Three trunks run up through the turning base of a robot: power, signal and air. They are gripped once below and once above the joint, so that the ±180° of twist stays in the free length between. Design the piece that grips them, preferably one piece that serves everywhere.

1. The trunks are 28, 16 and 10 mm in diameter. They cross each mount side by side, at −19, +8 and +27 mm from its middle. Power and signal are conduits with loose cores, which are potted in them at each mount, so that a grip on the cover holds the cores too.
2. Each mount is a flat face with two M6 threads, at ±43 mm. The narrower face, on a cast rib, is flat over 22 mm along the trunks.
3. No pull or twist may pass the grip, and the trunks' covers must not be cut.
4. Trunks must be replaceable without threading them through the grip.
5. Two mounts per robot, 100 robots a year.

A grip that opens has to be split, and a joint through the middle of all three trunks makes both halves the same piece. Two mounts then take four pieces a robot.

Each half is a block of 104 × 20 × 20 mm, so it sits within the 22 mm flat, with 1 mm to spare on each side. Its three half-round seats are 27.6, 15.6 and 9.6 mm in diameter, 0.4 mm less than the trunks, which sets the squeeze when the halves meet. The mouths have a 0.8 mm chamfer that keeps sharp edges off the covers. Inside the mouths, at least 5 mm of metal stays between seats, and 6.2 mm behind the largest. Two 6.6 mm holes at ±43 mm pass the M6 screws through both halves.

At 400 a year, sawn square bar of 6061-T6 with the seats milled from both sides needs no tooling beyond a drill jig.

The model, in build123d:

```python
"""Trunk clamp. One half, on its joint face."""

import math
from collections import namedtuple
from build123d import *

LEAD_IN = 0.8
SEAL_CONE = 20
PITCH = {3: 0.5, 4: 0.7, 5: 0.8, 6: 1, 8: 1.25, 10: 1.5, 12: 1.75, 16: 2, 20: 2.5, 24: 3}
TAP_DRILL = {3: 2.5, 4: 3.3, 5: 4.2, 6: 5, 8: 6.8, 10: 8.5, 12: 10.2, 16: 14, 20: 17.5, 24: 21}
CLEARANCE = {3: 3.4, 4: 4.5, 5: 5.5, 6: 6.6, 8: 9, 10: 11, 12: 13.5, 16: 17.5, 20: 22}
DRILL_POINT, JIG_POINT, RUN_OUT = 140, 118, 3               # carbide drills, and those of the radial drill, which makes the reamed holes; pitches drilled past a blind thread
WAYS = {"+X": (1, 0, 0), "-X": (-1, 0, 0), "+Y": (0, 1, 0), "-Y": (0, -1, 0), "+Z": (0, 0, 1), "-Z": (0, 0, -1)}
ON_FLOOR = (Align.CENTER, Align.CENTER, Align.MIN)
Spot = namedtuple("Spot", "face d hole rise", defaults=(0, 8))              # a round flat, or a ring from hole to d
Flat = namedtuple("Flat", "face x0 x1 y0 y1 rise", defaults=(10,))          # a face milled right across
Bore = namedtuple("Bore", "face d depth cored fit rise seal", defaults=(0, True, 0, False))     # cored: its size as cast; rise: stock over its mouth; seal: it takes a lip seal
Slot = namedtuple("Slot", "face length width depth")                        # along the face's x, round at both ends
Tapped = namedtuple("Tapped", "face spots size depth through", defaults=(False,))
Drilled = namedtuple("Drilled", "face spots d depth sink_d sink", defaults=(0, 0))      # through, with a counterbore
Reamed = namedtuple("Reamed", "face spots d depth")


def facing(way, x=0, y=0, z=0):
    """The plane through that point that looks that way."""
    return Plane((x, y, z), x_dir=WAYS["+Y" if "X" in way else "+X"], z_dir=WAYS[way])


def belt(circles):
    """The face inside a belt that runs anticlockwise round circles (x, y, r); a negative r is a hollow corner."""
    normals = []
    for (x0, y0, r0), (x1, y1, r1) in zip(circles, circles[1:] + circles[:1]):
        normals.append(math.atan2(y1 - y0, x1 - x0) - math.acos((r0 - r1) / math.hypot(x1 - x0, y1 - y0)))
    on = lambda c, a: (c[0] + c[2] * math.cos(a), c[1] + c[2] * math.sin(a))
    edges = []
    for k, circle in enumerate(circles):
        a, b = normals[k - 1], normals[k]
        sweep = (b - a) % math.tau if circle[2] > 0 else -((a - b) % math.tau)
        edges += [Edge.make_three_point_arc(on(circle, a), on(circle, a + sweep / 2), on(circle, b)),
                  Edge.make_line(on(circle, b), on(circles[(k + 1) % len(circles)], b))]
    return Face(Wire(edges))


def revolved(points, plane=Plane.XY):
    """A solid of revolution about the plane's z from points (r, z), or (r, z, radius) at a round corner."""
    with BuildPart() as solid:
        with BuildSketch(Plane(plane.origin, plane.x_dir, -plane.y_dir)) as half:
            with BuildLine():
                Polyline(*[p[:2] for p in points], close=True)
            make_face()
            for r, z, radius in (p for p in points if len(p) > 2):
                fillet(half.vertices().sort_by_distance((r, z, 0))[0], radius)
        revolve(axis=Axis(plane.origin, plane.z_dir))
    return solid.part


def cone_length(fall, angle=SEAL_CONE):
    return fall / math.tan(math.radians(angle))


def drill_depth(hole):
    """How deep the full diameter of the drill goes under a thread or a reamed hole."""
    return hole.depth + (RUN_OUT * PITCH[hole.size] if isinstance(hole, Tapped) else 0.5)


def pilot_drill(hole):
    return TAP_DRILL[hole.size] if isinstance(hole, Tapped) else hole.d - 0.2


def hole_profile(hole):
    if isinstance(hole, Drilled):
        mouth = [(hole.sink_d / 2, 6), (hole.sink_d / 2, -hole.sink), (hole.d / 2, -hole.sink)] if hole.sink_d else [(hole.d / 2, 0)]
        return [(0, mouth[0][1]), *mouth, (hole.d / 2, -hole.depth), (0, -hole.depth)]
    r, core = (hole.size if isinstance(hole, Tapped) else hole.d) / 2, pilot_drill(hole) / 2
    if isinstance(hole, Tapped) and hole.through:
        return [(0, 0), (r, 0), (r, -hole.depth), (0, -hole.depth)]
    deep, point = drill_depth(hole), JIG_POINT if isinstance(hole, Reamed) else DRILL_POINT
    return [(0, 0), (r, 0), (r, -hole.depth), (core, -hole.depth), (core, -deep), (0, -deep - core / math.tan(math.radians(point / 2)))]


def lead_length(bore):
    return cone_length(LEAD_IN) if bore.seal else LEAD_IN


def machine(*features):
    """Cuts these features out of the piece in hand."""
    for f in features:
        with Locations(f.face):
            if isinstance(f, Spot):
                add(revolved([(f.hole / 2, 0), (f.d / 2, 0), (f.d / 2, f.rise), (f.hole / 2, f.rise)]), mode=Mode.SUBTRACT)
            elif isinstance(f, Flat):
                with Locations((f.x0, f.y0)):
                    Box(f.x1 - f.x0, f.y1 - f.y0, f.rise, align=Align.MIN, mode=Mode.SUBTRACT)
            elif isinstance(f, Bore):
                r, lead = f.d / 2, LEAD_IN * f.fit
                add(revolved([(0, f.rise), *[(r + lead, f.rise)] * bool(f.rise), (r + lead, 0), *[(r, -lead_length(f))] * f.fit, (r, -f.depth), (0, -f.depth)]), mode=Mode.SUBTRACT)
            elif isinstance(f, Slot):
                add(stadium(f.length, f.width, -f.depth, 0), mode=Mode.SUBTRACT)
            else:
                with Locations(*f.spots):
                    add(revolved(hole_profile(f)), mode=Mode.SUBTRACT)


def stadium(length, width, z0, z1):
    half = (length - width) / 2
    return Solid.extrude(Plane.XY.offset(z0) * belt([(-half, 0, width / 2), (half, 0, width / 2)]), (0, 0, z1 - z0))


TRUNK_CLAMP, TRUNK_SCREW_SPOTS, TRUNK_SQUEEZE = (104, 20, 20), [(-43, 0), (43, 0)], 0.4         # one half: long, wide, high
TRUNK_PLACES = {"power": -19, "signal": 8, "air": 27}       # along the clamp
HOSE_D = 36
Gland = namedtuple("Gland", "face d")                       # face: its mouth; d: the cable that it grips
LARGE_LEADS = (20, 9)
TURRET_GLANDS = {"power": Gland(facing("+Y", 24, 66, 25), 28), "signal": Gland(facing("+Y", -9, 66, 25), 16), "air": Gland(facing("+Y", -33, 66, 25), 10),
                 "motor 1": Gland(facing("-X", -74, 33, 25), LARGE_LEADS[0]), "encoder 1": Gland(facing("-X", -74, 8, 25), LARGE_LEADS[1]),
                 "motor 2": Gland(facing("-X", -70, -24, 25), HOSE_D), "arm": Gland(facing("+X", -10, -30, 64), HOSE_D)}
TRUNK_CLAMP_HOLES = Drilled(facing("+Z", z=TRUNK_CLAMP[2]), TRUNK_SCREW_SPOTS, CLEARANCE[6], TRUNK_CLAMP[2])
TRUNK_SEATS = [[Bore(facing(way, x, side * TRUNK_CLAMP[1] / 2), TURRET_GLANDS[name].d - TRUNK_SQUEEZE, TRUNK_CLAMP[1] / 2 + 0.5) for name, x in TRUNK_PLACES.items()]
               for way, side in (("-Y", -1), ("+Y", 1))]

with BuildPart() as clamp:
    Box(*TRUNK_CLAMP, align=ON_FLOOR)
    machine(*TRUNK_SEATS[0], *TRUNK_SEATS[1], TRUNK_CLAMP_HOLES)

result = clamp.part
```
